A 3.4 kg steel cover, 4 thick, closes a motor housing on a tracked machine. Three M8 screws hold it, and each needs something to screw into. That is this part: 720 a year, all alike.

The housing's wall is 8 mm steel. At one screw its inner face is curved to a 162 radius, at the other two it is flat. Each screw's axis is 22 from that face, or 23 at the curve. The cover lies flush with the wall's edge, so its underside is 4 below the edge. Screws are 16 long under the head. A hydraulic hose passes 20 from the screw's axis on the side away from the wall, starting 13 below the edge.

Service staff take the cover off often, in mud, and tighten by feel.

The load is small; a thread that survives careless tightening is what matters. The lug is 12 mm S355, which gives an M8 screw one and a half diameters of thread and uses all of the 12 mm that the screw has left below the cover.

It is laser cut with a straight foot 36 wide, 22 from the hole, and welded to the wall. On the curved wall the two corners of the foot touch and the weld fills the slight gap between, so one shape serves all three places.

The tip is rounded to 13 about the hole. That leaves 9 of steel round the thread and 7 to the hose. The hole is drilled and tapped in a jig, the lug is tumbled, and the thread is masked when the frame is painted.

The part in CadQuery (millimetres):

```python
"""Cover lug."""

from math import acos, atan2, cos, hypot, sin
import cadquery as cq

LUG_T = 12
LUG_W = 36
LUG_REACH = 22
LUG_R = 13


def tab(foot, reach, r):
    """A lug about its hole: round at the tip, with a straight foot at x = reach."""
    touch = atan2(foot / 2, reach) + acos(r / hypot(reach, foot / 2))
    x, y = r * cos(touch), r * sin(touch)
    return (
        cq.Workplane("XY")
        .moveTo(x, -y)
        .lineTo(reach, -foot / 2)
        .lineTo(reach, foot / 2)
        .lineTo(x, y)
        .threePointArc((-r, 0), (x, -y))
        .close()
    )


thickness = LUG_T
holes = [(0, 0, 8)]

part = tab(LUG_W, LUG_REACH, LUG_R).extrude(thickness)
for x, y, d in holes:
    part = part.faces(">Z").workplane(origin=(x, y, thickness)).hole(d)

result = part
```
